- Half of a hollow radiator panel. Two identical halves, face to face, carry hot transformer oil down between them while air rises outside.
- Datum: the panel's centre. Two horizontal header pipes, 88.9 in diameter, lie at its ends, 650 above and below; the panel is welded to the sides that face its middle.
- Oil enters and leaves through holes in the headers, on the side toward the panel's middle.
- Panels stand 45 apart along the headers, and air must pass between them.
- Width at most 540.
- Pressure inside: 49 kPa at the lower end.
- No air may stay trapped at the top.
- Outdoors, painted.
- 45,600 a year, so seconds and grams count.

At 45,600 a year a press tool pays. Each half is DC01 sheet, 1.2 mm thick, formed in one stroke and trimmed round the headers. Flanks sloped at 35° and round flutes let the sheet draw and leave the die.

The half is 520 mm wide with a flat 10 mm seam round its edge. Inside, the face rises 4 mm, so a finished panel is only 10.4 mm thick over most of its height and leaves about 35 mm for air. Round each header it swells by another 3 mm to let the oil in.

Seventeen flutes stand 28 mm apart. Every third one is pressed down to a flat land and welded to its twin. These lands cut the free span to 84 mm: 0.049 × 84² / 12 / (1.2² / 6) = 120 MPa, taken as a flat strip. The five middle flutes are shorter, to end before the swell.

Each end slopes back by 22 mm from the header's axis to the panel's edges, so air gathers beside the header and needs small vents into it.

The model, in FreeCAD:

```python
"""Panel half."""

import FreeCAD as App
import Part
from FreeCAD import Vector
from math import cos, hypot, radians, sin, tan

PANEL_W, PANEL_DROP, PANEL_T, PANEL_RISE, PANEL_SEAM = 520, 22, 1.2, 4, 10
FLUTES, FLUTE_PITCH, FLUTE_R, FLUTE_RUN_OUT, PANEL_FLANK = 17, 28, 15, 20, 35
FLUTE_L, SHORT_FLUTES, SHORT_FLUTE_L = 1140, 5, 1080
WELDED_EVERY, WELDED_FLOOR, SHALLOW_FLOOR = 3, -0.2, 1.5  # every third flute is pressed down to a flat land and welded
SWELL_R, SWELL_RISE, SWELL_RUN = 95, 3, 14
HEADER_SPAN = 1300
HEADER_D = 88.9


def polar(r, angle):
    return r * cos(radians(angle)), r * sin(radians(angle))


def panel_flute(length, r):
    """The die's round rib along y; its ends slope up and out of the sheet."""
    run, rise = polar(FLUTE_R, FLUTE_RUN_OUT)
    start = Vector(0, -length / 2 - run, rise)
    path = Part.makePolygon([start, Vector(0, -length / 2, 0), Vector(0, length / 2, 0), Vector(0, length / 2 + run, rise)])
    profile = Part.Wire(Part.makeCircle(r))
    # the circle's seam lies on top, clear of the sheet
    turn = App.Rotation(Vector(0, rise, run), Vector(1, 0, 0), Vector(0, run, -rise), "ZXY")
    profile.Placement = App.Placement(start, turn)
    return path.makePipeShell([profile], True, False, 1)


def panel_outline(inset, z):
    """The panel's six-sided outline at height z, with every side moved in by inset."""
    w, h = PANEL_W / 2, HEADER_SPAN / 2
    x = w - inset
    peak = h - inset * hypot(w, PANEL_DROP) / w
    corner = peak - PANEL_DROP * x / w
    points = [(x, corner), (0, peak), (-x, corner), (-x, -corner), (0, -peak), (x, -corner), (x, corner)]
    return Part.makePolygon([Vector(px, py, z) for px, py in points])


def panel_form(lift):
    """All that lies under one face of a pressed half panel: the oil side at lift 0, the air side at one thickness."""
    grow = lift * tan(radians(PANEL_FLANK / 2))

    # the flat face, which swells round each header
    face_z = lift + PANEL_RISE
    above = Part.makeBox(2 * PANEL_W, 2 * HEADER_SPAN, SWELL_RISE, Vector(-PANEL_W, -HEADER_SPAN, face_z))
    for y in (-HEADER_SPAN / 2, HEADER_SPAN / 2):
        above = above.cut(Part.makeCone(SWELL_R, SWELL_R - SWELL_RUN, SWELL_RISE, Vector(0, y, face_z)))

    height = PANEL_RISE + SWELL_RISE
    inset = PANEL_SEAM - grow
    form = Part.makeLoft([
        panel_outline(inset, lift),
        panel_outline(inset + height / tan(radians(PANEL_FLANK)), lift + height),
    ], True, True)
    form = form.cut(above)
    for k in range(-(FLUTES // 2), FLUTES // 2 + 1):
        flute = panel_flute(SHORT_FLUTE_L if abs(k) <= SHORT_FLUTES // 2 else FLUTE_L, FLUTE_R - lift)
        floor = SHALLOW_FLOOR if k % WELDED_EVERY else WELDED_FLOOR
        form = form.cut(flute.translated(Vector(k * FLUTE_PITCH, 0, FLUTE_R + floor)))

    base = Part.Face(panel_outline(0, lift)).extrude(Vector(0, 0, -lift - PANEL_RISE))
    return form.fuse(base).removeSplitter()


half = panel_form(PANEL_T).cut(panel_form(0))
for y in (-HEADER_SPAN / 2, HEADER_SPAN / 2):
    half = half.cut(Part.makeCylinder(HEADER_D / 2, 40, Vector(0, y, -20)))

result = half.removeSplitter()
Part.show(result)
```
